A pin is needed to join a spring rod to the crank of a robot's lower arm. It stays still in the arm while the rod's eye rocks on it.

- Datum: the outer face of the first lug, z = 0, going inward. It is the floor of a round recess, 62 mm across, that the pin's head must enter.
- Lugs: bored 35 mm, from 0 to 48.5 mm and from 107.5 to 158 mm.
- Rod eye: between the lugs, with a needle bearing whose inner ring is 35 mm in bore and 36 mm wide, centred at 78 mm. The ring has a grease hole at mid-width and may stand at any angle.
- Pull: up to 27.5 kN, square to the pin.
- Access: from the first lug's side for fitting and greasing; a washer and M10 screw can be reached at the far end.
- Quantity: 2,500 a year.

The load sits between two lugs, so I check bending at mid-span. With the supports at the lugs' inner faces, the moment is 13,750 × (29.5 − 9) = 282,000 N mm. A grease groove cuts the section there to 33.4 mm, which gives about 80 MPa. Turned 42CrMo4 bears that easily.

The shank is 34.95 mm, so it slides through lugs and ring by hand. A 58 mm head stops it at the first lug. It is 157.5 mm long and ends 0.5 mm short of the far face, so the end washer bears on the lug and not on the pin.

Grease enters at an M6 thread in the head. The 5 mm way is drilled from both ends, since from one end it would be a very deep hole, and the end screw closes the far side. A 3 mm cross hole opens into the groove, which feeds the ring however it stands.

CAD program (CadQuery, mm):

```python
"""Crank pin. z = 0 is the first lug's outer face, under the head; the shank runs toward -z, so the brief's depths are negative here."""

import math
import cadquery as cq

PITCH = {10: 1.5}
CAN_X = -160
CRANK_PIN_D = 35
LUG_X = -238

CRANK_PIN_LENGTH = -80 - LUG_X - 0.5
CRANK_GREASE_Z = LUG_X - CAN_X  # under the grease hole of the needle bearing


def grease_groove(r, z):
    """Round a pin, so that the inner ring's hole is fed however it stands."""
    return [(r, z - 2), (r - 0.8, z - 2), (r - 0.8, z + 2), (r, z + 2)]


def headed_pin(d, length, head_d, head, *grooves):
    r = d / 2 - 0.025
    return [(0, -length), (r - 1, -length), (r, 2 - length), *(corner for z in grooves for corner in grease_groove(r, z)), (r, 0), (head_d / 2, 0), (head_d / 2, head - 2), (head_d / 2 - 2, head), (0, head)]


CRANK_PIN_PROFILE = headed_pin(CRANK_PIN_D, CRANK_PIN_LENGTH, 58, 12, CRANK_GREASE_Z)
piece = cq.Workplane("XZ").polyline(CRANK_PIN_PROFILE).close().revolve(360, (0, 0), (0, 1))

# end screw: M10, 32 deep, with its tap drill running on to a point
core = (10 - PITCH[10]) / 2
core_end = 32 + 3 * PITCH[10]
end_screw = (
    cq.Workplane("XZ", origin=(0, 0, -CRANK_PIN_LENGTH))
    .polyline([(0, 0), (5, 0), (5, 32), (core, 32), (core, core_end), (0, core_end + core * math.tan(math.radians(31)))])
    .close()
    .revolve(360, (0, 0), (0, 1))
)

# grease way: drilled from both ends, meeting in the middle
head_face = cq.Workplane("XY", origin=(0, 0, 12))
grease_way = head_face.circle(5 / 2).extrude(-(12 + CRANK_PIN_LENGTH - 36))

# grease: M6 in the head
grease = head_face.circle(6 / 2).extrude(-10)

# cross way: from the groove to the grease way
cross_way = cq.Workplane("YZ", origin=(0, 0, CRANK_GREASE_Z)).circle(3 / 2).extrude(CRANK_PIN_D / 2)

result = piece.cut(end_screw).cut(grease_way).cut(grease).cut(cross_way)
```
